- Links a robot's hip to the cross block above its knee, on the inner side of the thigh. A second plate takes the outer side and the hip motor's torque.
- Datum: the hip's pitch axis; y backward, z up.
- Hip: a free-running idler disc, 28 mm across, with a pilot 10 mm in diameter and 1.5 mm high, and eight M2.5 threads on a 22 mm circle, the first at 22.5°.
- Knee block: a row of M2.5 threads at z = -81.9, y = ±3.5 and ±10.5.
- A clip for a 4.5 mm cable loom is screwed on with one M2.5 screw at y = 6.5, z = -36. Only the inner face of the leg is reachable there.
- The hip's yoke passes overhead: stay under z = 16, and within 20 mm of the axis above it.
- Loads: 30 N across the plate's length at the hip, and 147 N of push or pull along it.
- Left and right legs should share the piece. 12 a year.

All the interfaces lie in one plane, so a flat plate does the job: 2.5 mm 6061-T6, cut by laser. Only the clip's thread is machined afterwards.

With the thigh level, 30 N at 82 mm gives 2.5 N m at the knee row. The outer screws there take 2,500 x 10.5 / 245 = 107 N each, plus 37 N from the lengthwise pull. The plate is 33 mm wide at that end and swells to about 42 mm below the hip. Its top corners are rounded to 12 mm, which keeps them clear of the yoke.

The pilot hole has 0.3 mm of play. A 7 mm slot runs from it to the top edge, which leaves six of the eight screw holes. The clip's hole is tapped through the plate, so no nut has to be held behind it, and its screw can enter from either face, which suits both legs.

The part in build123d (millimetres):

```python
"""Inner thigh plate, drawn flat with the hip's pitch axis at the origin: x is the brief's y (backward), y is its z (up), and z runs through the thickness."""

import math
from dataclasses import dataclass
from build123d import *

BOTH = (1, -1)
CLEAR = {2: 2.2, 2.5: 2.7, 3: 3.2, 4: 4.3}  # clearance hole by thread
GAP = 0.3  # round a servo's cover, and on its pilot
FORK_PLAY = 0.1
LINK_T = 2.5


@dataclass(frozen=True)
class Servo:
    name: str
    model: str
    width: float  # over the flanges
    near: float  # from the axis to each end
    far: float
    thick: float
    span: float  # over the two flanges, along the axis
    flange: float
    body: float  # width between the flanges
    row: float  # the flanges' M2.5 nuts stand at x = +-row
    nuts: tuple
    end_row: float  # and two more across the far end
    horn: float
    proud: float
    circle: float  # eight tapped holes in horn and idler
    thread: float
    pilot: float
    port_y: tuple  # the connector block
    port_z: tuple
    colour: str
    grams: float
    stall: float  # N m, its current, and the idle speed on the pack's voltage
    amps: float
    rpm: float

    @property
    def face(self):
        return self.thick / 2 + self.proud

    @property
    def fork(self):
        """From the middle to an ear's inner face."""
        return (self.span + FORK_PLAY) / 2

    @property
    def body_far(self):
        return self.far - (self.width - self.body) / 2

    @property
    def end_y(self):
        return self.far - (self.width / 2 - self.row)

    @property
    def flange_holes(self):
        return [(s * self.row, y) for s in BOTH for y in self.nuts] + [(s * self.end_row, self.end_y) for s in BOTH]

    @property
    def horn_holes(self):
        return [(self.circle / 2 * math.cos(a), self.circle / 2 * math.sin(a)) for a in (math.radians(22.5 + 45 * k) for k in range(8))]


LARGE = Servo("Large servo", "MX-106 size, 40.2 x 65.1 x 46, 225:1, 8 N m and 4.8 A at 11.1 V", width=40.2, near=13, far=52.1, thick=46, span=36, flange=3.5, body=29,
              row=17.3, nuts=(-2, 6, 14, 22, 30, 38), end_row=11, horn=28, proud=3, circle=22, thread=2.5, pilot=10,
              port_y=(20, 36), port_z=(-14, 2), colour="#c8403c", grams=153, stall=8, amps=4.8, rpm=41)
ANKLE_Z = 59
SHIN = 138
THIGH = 138
KNEE_Z = ANKLE_Z + SHIN
HIP_Z = KNEE_Z + THIGH
THIGH_OUTLINE = [(16.5, -85), (22, -18), (16, 15)]  # from the hip axis
THIGH_RADII = (1, 120, 12)
CABLE_SLOT = 7
KNEE_MOUNT_Z = KNEE_Z + LARGE.far
KNEE_SCREW_Y, KNEE_SCREW_Z = (-10.5, -3.5, 3.5, 10.5), KNEE_MOUNT_Z + 4
THIGH_CLIP = (6.5, -36)


def mirrored(half):
    """A closed outline from its right half."""
    return half + [(-x, y) for x, y in reversed(half)]


def near(vertices, points):
    return [v for v in vertices if any(math.dist((v.X, v.Y), p) < 0.01 for p in points)]


def slotted_holes(servo):
    """The horn's holes that a cable slot toward +y leaves."""
    return [(x, y) for x, y in servo.horn_holes if not (y > 0 and abs(x) < abs(y))]


def horn_seat(servo, slotted=False):
    """The pilot's hole and the screw holes for a horn."""
    with BuildSketch() as seat:
        Circle((servo.pilot + GAP) / 2)
        if slotted:
            Rectangle(CABLE_SLOT, servo.horn, align=(Align.CENTER, Align.MIN))
        with Locations(*(slotted_holes(servo) if slotted else servo.horn_holes)):
            Circle(CLEAR[servo.thread] / 2)
    return seat.sketch


def make_thigh_plate():
    seat = horn_seat(LARGE, slotted=True)
    with BuildPart() as plate:
        with BuildSketch() as blank:
            Polygon(*mirrored(THIGH_OUTLINE), align=None)
            for corner, radius in zip(THIGH_OUTLINE, THIGH_RADII):
                fillet(near(blank.vertices(), mirrored([corner])), radius)
            add(seat, mode=Mode.SUBTRACT)
            with Locations(*[(y, KNEE_SCREW_Z - HIP_Z) for y in KNEE_SCREW_Y]):
                Circle(CLEAR[2.5] / 2, mode=Mode.SUBTRACT)
        extrude(amount=LINK_T)
    return plate.part


blank = make_thigh_plate()
at = THIGH_CLIP

with BuildPart() as plate:
    add(blank)
    with Locations(at):
        Hole(2.5 / 2)

result = plate.part
```
